This plate closes the output end of a robot joint's reducer, between gear ring and arm link. Take z = 0 at the link's face, pointing into the unit.

- Link: 60 mm pilot bore, 90 mm face, sixteen M4 bolts on a 77 mm circle from 11.25 degrees, which clamp right through you.
- Iron gear ring: 84.994 mm across, face at z = 5.5, centred with 0.006 mm of play. On the same circle it takes M3 cap screws at 45 degrees and every 90, heads below the link's face, and has a 3 mm dowel at 0 degrees, 2.5 proud.
- Ball bearing: 52 mm outside, starting at z = 0 on a 0.3 mm shim, thrust up to 470 N.
- Shaft seal: 38 x 50 x 5 mm, behind the bearing.

Shock torque is 369 Nm, carried by friction. The unit warms by 40 K and holds grease. We need 2,000 a year.

The plate must hold bearing and gear ring on one axis, hot or cold. Aluminium would open by 85 × 12e-6 × 40 = 0.04 mm round the iron ring, so it is C45, turned from tube.

The 85 mm skirt, 3 mm deep, and the 52.006 mm bearing seat are ground in one holding. The seat ends on a solid shoulder at z = -0.3, which takes the thrust through the shim. Behind it a 50 mm bore takes the seal, inside the 60 mm pilot.

The M3 heads sink into 3.3 mm counterbores, with 2.2 mm of steel left under them. The dowel's hole is 3.2 mm with a lead-in, so the dowel sets the angle and leaves centring to the skirt.

A groove 0.8 mm deep, from 68 to 71 mm across, takes a 1 mm O-ring against the gear ring. Inside it, a pocket 1 mm deep holds grease.

CAD program (CadQuery, mm):

```python
"""Rear plate. The link's face, the brief's z = 0, is at z = 6 here; z points into the unit, and the link is at the rear."""

import cadquery as cq

PILOT_END = 0.5
REAR_FACE = 6
SPLINE_REAR = 11.5
PLATE_EDGE = 14.5
EDGE, FINE_EDGE, ROOT = 0.5, 0.3, 0.4
SEAT_PLAY = 0.006
PLATE_D = 90
PILOT_D = 60
BOLT_HOLE = 4.5  # ISO 273 for M4
REAR_CIRCLE, REAR_BOLTS = 77, 16
SPLINE_D = 85
SPIGOT_D = 68
SEAT_D = 52
REAR_BEARING = 6
SHIM_T = 0.3
REAR_SHOULDER = REAR_BEARING - SHIM_T
SEAL_D = 50
GROOVE_WIDTH = 1.5
GROOVE_DEPTH = 0.8
REAR_O_RING = SPIGOT_D
SCREWS = 4
SCREW_HOLE = 3.4
HEAD_BORE = 6
HEAD_DEPTH = 3.3
REAR_SCREW_ANGLE = 45
DOWEL_PLAY = 0.6
DOWEL_PROUD = 2.5
DOWEL_HOLE = 3.2  # loose round the 3 mm dowel, which only clocks the plate; the skirt centres it
GREASE_POCKET = (56, 65, 1)  # inside, outside, depth
REAR_PLATE_SECTION = [
    (SEAL_D / 2, PILOT_END, "C", EDGE),
    (PILOT_D / 2, PILOT_END, "C", EDGE),
    (PILOT_D / 2, REAR_FACE, "R", ROOT),
    (PLATE_D / 2, REAR_FACE, "C", EDGE),
    (PLATE_D / 2, PLATE_EDGE, "C", EDGE),
    (SPLINE_D / 2, PLATE_EDGE, "C", EDGE),
    (SPLINE_D / 2, SPLINE_REAR, "R", ROOT),
    ((SEAT_D + SEAT_PLAY) / 2, SPLINE_REAR, "C", FINE_EDGE),
    ((SEAT_D + SEAT_PLAY) / 2, REAR_SHOULDER, "R", 0.2),
    (SEAL_D / 2, REAR_SHOULDER),
]


def half_section(corners):
    """The sketch of a half section, in the XZ plane."""
    points = [c[:2] for c in corners]
    sketch = cq.Sketch().polygon(points + points[:1])
    for r, z, kind, size in (c for c in corners if len(c) == 4):
        corner = sketch.reset().vertices(cq.selectors.NearestToPointSelector((r, z, 0)))
        sketch = corner.chamfer(size) if kind == "C" else corner.fillet(size)
    return sketch.reset()


plate = (
    cq.Workplane("XZ")
    .placeSketch(half_section(REAR_PLATE_SECTION))
    .revolve(360, (0, 0, 0), (0, 1, 0))
)

# O-ring groove, grease pocket, bolt holes and dowel hole, from the front
plate = (
    plate.copyWorkplane(cq.Workplane("XY", origin=(0, 0, SPLINE_REAR)))
    .moveTo(0, 0)
    .circle(REAR_O_RING / 2 + GROOVE_WIDTH)
    .circle(REAR_O_RING / 2)
    .cutBlind(-GROOVE_DEPTH)
    .moveTo(0, 0)
    .circle(GREASE_POCKET[1] / 2)
    .circle(GREASE_POCKET[0] / 2)
    .cutBlind(-GREASE_POCKET[2])
    .polarArray(REAR_CIRCLE / 2, 180 / REAR_BOLTS, 360, REAR_BOLTS)
    .hole(BOLT_HOLE)
    .pushPoints([(REAR_CIRCLE / 2, 0)])
    .cskHole(DOWEL_HOLE, DOWEL_HOLE + 2 * FINE_EDGE, 90, depth=DOWEL_PROUD + DOWEL_PLAY)
)

# screw holes, with their heads at the rear
rear = cq.Plane(origin=(0, 0, REAR_FACE), xDir=(1, 0, 0), normal=(0, 0, -1))
plate = (
    plate.copyWorkplane(cq.Workplane(rear))
    .polarArray(REAR_CIRCLE / 2, REAR_SCREW_ANGLE, 360, SCREWS)
    .cboreHole(SCREW_HOLE, HEAD_BORE, HEAD_DEPTH)
)

result = plate
```
